Design the cover over a servo motor's encoder. The datum is the motor's rear face: z runs rearward, y up, x sideways, all in mm.

The motor offers a 56.97 spigot, 4 long, with an O-ring, and four M3 threads, 8.5 deep, at (27, 17.5) and every quarter turn. Its body is 60 square, with a flute of 4.6 radius at each corner: the motor's four mounting screws, on a 70 circle, go in from the rear along these flutes. The encoder is 35 across and ends at z = 33.

A plug 12.6 wide, 8 tall and 3.6 thick, with a key that adds 1 on its rear side, goes down into the encoder's socket, centred on x = -1, z = 29, with its mouth at y = 19.5. The encoder may stand turned up to 10° either way about the shaft.

A lead cap, 29 wide, sits on top at y = 30 from z = 0.5 to 39.5, on a flat gasket. Its two M2.5 screws stand at z = 19, x = ±9.5, and reach 3.5 in. A lead pull of 100 N comes through them. Rear length is free up to 55. Water jets and oil; 5,000 yearly.

The cover has to seal at its mouth and under the lead cap, so I die-cast a closed cup in A380 and machine the 57 mm socket, the top seat and the holes. It is 41 mm long, enough for the cap plus a rounded rear edge, and the end wall is 2.5 mm.

Four through holes of 3.4 mm take long M3 screws, with heads sunk 3.5 mm into the rear.

The cap's threads must be blind, or water follows them. Each is 5.5 mm deep to the drill's tip, while a plain round room would leave only 5.3 mm of wall there. So the wall under the cap is thickened to about 6.5 mm from z = 16 rearward.

The plug's window is 23 x 11 mm. With the encoder turned 10°, the plug's top corner swings to 11 mm from the window's middle as it enters, which leaves 0.5 mm. The wall is thinnest beside the M3 holes, 0.8 mm near the heads.

The part in CadQuery (millimetres):

```python
"""Encoder cover. The part's z = 0 is the motor's rear face.

COVER_Z, LENGTH, THICK_Z and the z values in ENCODER_CAP are counted from the motor's front flange, 96 ahead of that face.
"""

from math import cos, radians, sin, tan
import cadquery as cq

FRAME = 60
HALF = FRAME / 2
COVER_Z = 96
LENGTH = 137
COVER_L = LENGTH - COVER_Z
LOBE_R, LOBE_AT = 3, 17.5  # two screw lobes at each corner, with a flute between them
MOUNT_PCD = 70
NOTCH_W = 6.2
COVER_SEAT = 3.5
DRAFT, COVER_DRAFT, CORE_DRAFT = 1, 0.75, 2
STOCK = 0.5  # machining stock on die castings
COUNTERSINK = 0.2
M3_CLEAR = 3.4
RUN_OUT = 2  # pitches of drilled hole under a blind thread
COVER_WALL, COVER_EDGE_R, COVER_ROOM_D, ROOM_DRAFT = 2.5, 0.8, 54, 1.5  # wall and room
THICK_Y, THICK_Z = 23.5, 112  # the cover's wall is thicker under the cap, which keeps its threads blind
PAD_W, PAD_STOCK = 30, 0.9  # milled seat under the cap
SOCKET_D, SOCKET_L = 57, 4.5
HEADER_X = -1
FEEDBACK_WINDOW, FEEDBACK_WINDOW_R, FEEDBACK_WINDOW_X = (23, 11), 3.2, HEADER_X  # passes the plug with the encoder turned 10 degrees either way
CAP_THREAD = 4.2
ENCODER_CAP = dict(screw_z=115, screw_x=9.5, cable_z=125)


def polar(r, angle):
    return r * cos(radians(angle)), r * sin(radians(angle))


def slope(length, angle):
    return length * tan(radians(angle))


def quarters(x, y):
    return [(x, y), (-y, x), (-x, -y), (y, -x)]


COVER_SCREWS = quarters(HALF - LOBE_R, LOBE_AT)
MOUNT_HOLES = quarters(*polar(MOUNT_PCD / 2, 45))
HEADER_Z = ENCODER_CAP["cable_z"]


def turned(points):
    return cq.Workplane("XZ").polyline(points).close().revolve()


def body_outline(z=0):
    """The square body with two lobes and a flute at each corner."""
    lobe = cq.Vector(*COVER_SCREWS[0])
    touch = lobe + (cq.Vector(*MOUNT_HOLES[0]) - lobe).normalized() * LOBE_R
    outline = cq.Workplane("XY").workplane(offset=z).moveTo(HALF, -LOBE_AT)
    for flat_end, flute_start, flute_end, lobe_end in zip(
        quarters(HALF, LOBE_AT),
        quarters(touch.x, touch.y),
        quarters(touch.y, touch.x),
        quarters(LOBE_AT, HALF),
    ):
        outline = (
            outline.lineTo(*flat_end)
            .tangentArcPoint(flute_start, relative=False)
            .tangentArcPoint(flute_end, relative=False)
            .tangentArcPoint(lobe_end, relative=False)
        )
    return outline.close()


def cap_pad(z):
    depth = 2 * PAD_STOCK + 1
    return (
        cq.Workplane("XY")
        .workplane(offset=z)
        .center(0, HALF + PAD_STOCK - depth / 2)
        .rect(PAD_W, depth)
    )


def head_notches(screws, z):
    """Recesses for screw heads, open toward the nearest flat."""
    notches = cq.Workplane("XY").workplane(offset=z)
    for x, y in screws:
        if abs(x) > abs(y):
            center, angle = (x + 2 * x / abs(x), y), 0
        else:
            center, angle = (x, y + 2 * y / abs(y)), 90
        notches = notches.pushPoints([center]).slot2D(4 + NOTCH_W, NOTCH_W, angle)
    return notches


def socket_profile(face, way):
    """From the mouth to the floor of the bore that takes a spigot; the mouth leads the O-ring in."""
    r = SOCKET_D / 2
    return [(x, face + way * z) for x, z in [(r + 0.4, 0), (r, 0.8), (r, SOCKET_L)]]


def tapped(d, depth, pitch):
    """A tapped hole, mouth at z = 0: the thread, and the tap drill's run-out below it."""
    core, floor = (d - pitch) / 2, depth + RUN_OUT * pitch
    return turned([(0, 0), (d / 2 + COUNTERSINK, 0), (d / 2, -COUNTERSINK), (d / 2, -depth), (core, -depth), (core, -floor), (0, -floor - slope(core, 20))])


def on_top(z=0):
    """The plane of the body's top face: its x runs rearward from z, its y along the part's +x."""
    return cq.Plane(origin=(0, HALF, z), xDir=(0, 0, 1), normal=(0, 1, 0))


def cast_encoder_cover():
    body = (
        body_outline(-STOCK)
        .extrude(COVER_L + STOCK, taper=COVER_DRAFT)
        .faces(">Z")
        .edges()
        .fillet(COVER_EDGE_R)
    )
    pad = cap_pad(-STOCK).extrude(COVER_L + STOCK - 1, taper=COVER_DRAFT)

    floor = COVER_L - COVER_WALL
    room = (
        turned([(0, -STOCK), (COVER_ROOM_D / 2, -STOCK), (COVER_ROOM_D / 2 - slope(floor, ROOM_DRAFT), floor), (0, floor)])
        .faces(">Z")
        .edges()
        .fillet(2)
    )

    start, outer, blend = THICK_Z - COVER_Z, COVER_ROOM_D / 2, 1.5
    inner = THICK_Y - slope(floor - start, DRAFT)
    thick_wall = (
        cq.Workplane("YZ")
        .polyline([(outer, start - 2 * (outer - THICK_Y)), (outer, floor + 1), (inner - blend, floor + 1), (inner - blend, floor),
                   (inner, floor - blend), (THICK_Y, start)])
        .close()
        .extrude(PAD_W / 2, both=True)
    )

    notches = head_notches(COVER_SCREWS, COVER_L - COVER_SEAT).extrude(COVER_SEAT + 1, taper=-CORE_DRAFT)
    return body.union(pad).cut(room).union(thick_wall).cut(notches)


def cap_screws(cap):
    return [(cap["screw_z"], side * cap["screw_x"]) for side in (1, -1)]


# the mouth and the cap's seat are milled flat
milled = (
    cq.Workplane("XY")
    .box(2 * FRAME, 2 * FRAME, FRAME, centered=(True, False, False))
    .translate((0, HALF - 2 * FRAME, 0))
)
socket = turned([(0, 0), *socket_profile(0, 1), (0, SOCKET_L)])
screw_holes = cq.Workplane("XY").pushPoints(COVER_SCREWS).circle(M3_CLEAR / 2).extrude(COVER_L)

# window for the feedback lead
window = (
    cq.Workplane(on_top(-COVER_Z))
    .center(HEADER_Z, FEEDBACK_WINDOW_X)
    .rect(FEEDBACK_WINDOW[1], FEEDBACK_WINDOW[0])
    .extrude(-8.5)
    .edges("|Y")
    .fillet(FEEDBACK_WINDOW_R)
)

cap_thread = tapped(2.5, CAP_THREAD, 0.45).val()
cap_holes = (
    cq.Workplane(on_top(-COVER_Z))
    .pushPoints(cap_screws(ENCODER_CAP))
    .eachpoint(lambda loc: cap_thread.moved(loc), True)
)

result = (
    cast_encoder_cover()
    .intersect(milled)
    .cut(socket)
    .cut(screw_holes)
    .cut(window)
    .cut(cap_holes)
)
```
